On our tracked mower an M10 bolt on each side of every end wheel pushes the axle outward to tighten the rubber track. Please design the fixed abutment for that bolt. It stands on the flat side of a 4 mm steel track beam. Take the datum on the beam's face at axle height: the bolt runs parallel to the beam, 22 mm out from the face, at the same height. M10 nuts, 16 mm across flats, bear on both sides of the abutment. Track preload and peak drive together push 1.5 kN along the bolt. On the inner side a floor plate lies 19 mm above the bolt's axis, and the body wall stands 49 mm from the beam. Mud and water reach everything. Each machine has eight, so 3,200 a year.

The bolt's push bends the lug about its root: 1,500 N × 22 mm = 33 N m. A plate 36 mm high and 6 mm thick has a section modulus of 216 mm³, which gives 153 MPa. S235 yields at 235 MPa; 5 mm plate would reach 220 MPa and leave almost nothing.

It is a flat laser-cut piece in weldable mild steel, with its straight 36 mm edge welded to the beam. Half the height is 18 mm, so it fits under the floor plate. The 11 mm hole lies 22 mm from the root and lets the M10 bolt pass freely, since the nuts set its position. The plate ends 35 mm out, which leaves 7.5 mm of steel beyond the hole. The two outer corners have 4 mm radii. Tumbling takes off the burrs, and powder coating follows the welding.

The model, in FreeCAD:

```python
"""Tension lug."""

import FreeCAD as App
import Part
from FreeCAD import Vector

CLEAR = {3: 3.4, 4: 4.5, 5: 5.5, 6: 6.6, 8: 9, 10: 11}
LEVER = 6
LUG_SIZE = 36
TENSION_OUT = 22

half = LUG_SIZE / 2
part = Part.makeBox(LUG_SIZE - 1, LUG_SIZE, LEVER, Vector(0, -half, 0))
corners = [
    e for e in part.Edges
    if abs(e.CenterOfMass.x - (LUG_SIZE - 1)) < 0.01
    and abs(e.CenterOfMass.z - LEVER / 2) < 0.01
]
part = part.makeFillet(4, corners)
part = part.cut(Part.makeCylinder(CLEAR[10] / 2, LEVER + 2, Vector(TENSION_OUT, 0, -1)))

result = part
Part.show(result)
```
